This is the last gear of a small greased gearbox, fixed to the output shaft and carrying up to 90 N mm when the motor stalls. Heights are from the base plate's upper face. The driving pinion has 16 teeth of module 0.5, 20 degrees, shifted out by 0.3 module; it spans 9.0 to 13.5 mm, can float 0.4 mm upward, and its axis is 13 mm away. The shaft has a knurl of 6.02 mm from 9.0 to 13.5 mm, where a loose spacer begins. On the pinion's own axis, a wheel of 12.7 mm diameter ends at 9.0 mm and floats with it. The housing wall is 10.4 mm from the shaft's axis at the nearest. Yearly need: 200,000.

The centre distance settles the teeth: 2 × 13 / 0.5 − 16 = 36. To keep that distance standard against a pinion shifted out by 0.3 module, this gear is shifted in by 0.3. Its tip diameter is 18.7 mm, which leaves about 1 mm to the housing wall.

I make it 3.5 mm wide, from 10.0 to 13.5 mm. Its top is flush with the end of the knurl, where the spacer bears, and its underside stays 0.6 mm clear of the wheel below when that floats up.

At stall the teeth carry 90 / 9 = 10 N. With a form factor of 0.3 that is 10 / (3.5 × 0.5 × 0.3) = 19 MPa, so plain sintered steel is ample and needs no hardening. Left soft, its 6 mm bore can also take the knurl's bite, with 0.02 mm interference.

The shape is straight along the axis, so it presses in one stroke. The bore is reamed afterwards.

CAD program (FreeCAD, mm):

```python
"""Output gear; Z = 0 is its underside, 10.0 mm above the base plate's upper face."""

import FreeCAD as App
import Part
from FreeCAD import Vector
from math import acos, cos, degrees, pi, radians, sin, tan

SHAFT_D = 6
MODULE, PRESSURE_ANGLE, SHIFT, THINNING = 0.5, 20, 0.3, 0.05
WHEELS = (25, 24, 36)
OUTPUT_W = 3.5


def polar(radius, angle):
    return Vector(radius * cos(radians(angle)), radius * sin(radians(angle)), 0)


def tip_diameter(teeth, shift):
    return MODULE * (teeth + 2 + 2 * shift)


def gear_outline(teeth, shift, topped=None):
    """Involute spur teeth with round roots, of full height or topped to a diameter; the first tooth lies on X."""
    alpha = radians(PRESSURE_ANGLE)
    base, full = MODULE * teeth / 2 * cos(alpha), tip_diameter(teeth, shift) / 2
    root, foot = full - 2.25 * MODULE, full - 2 * MODULE
    start, tip = max(base, foot), topped / 2 if topped else full
    middle = (2 * start + tip) / 3
    pitch = 360 / teeth

    def flank(radius, side, k):
        roll = acos(min(base / radius, 1))
        half = (pi / 2 + 2 * shift * tan(alpha) - THINNING / MODULE) / teeth + tan(alpha) - alpha - tan(roll) + roll
        return polar(radius, side * degrees(half) + k * pitch)

    edges = []
    for k in range(teeth):
        if start > foot:
            edges.append(Part.LineSegment(flank(foot, -1, k), flank(start, -1, k)).toShape())
        edges.append(Part.Arc(flank(start, -1, k), flank(middle, -1, k), flank(tip, -1, k)).toShape())
        edges.append(Part.Arc(flank(tip, -1, k), polar(tip, k * pitch), flank(tip, 1, k)).toShape())
        edges.append(Part.Arc(flank(tip, 1, k), flank(middle, 1, k), flank(start, 1, k)).toShape())
        if start > foot:
            edges.append(Part.LineSegment(flank(start, 1, k), flank(foot, 1, k)).toShape())
        edges.append(Part.Arc(flank(foot, 1, k), polar(root, (k + 0.5) * pitch), flank(foot, -1, k + 1)).toShape())
    return Part.Face(Part.Wire(edges))


gear = gear_outline(WHEELS[2], -SHIFT).extrude(Vector(0, 0, OUTPUT_W))
gear = gear.cut(Part.makeCylinder(SHAFT_D / 2, OUTPUT_W + 2, Vector(0, 0, -1)))

result = gear
Part.show(result)
```
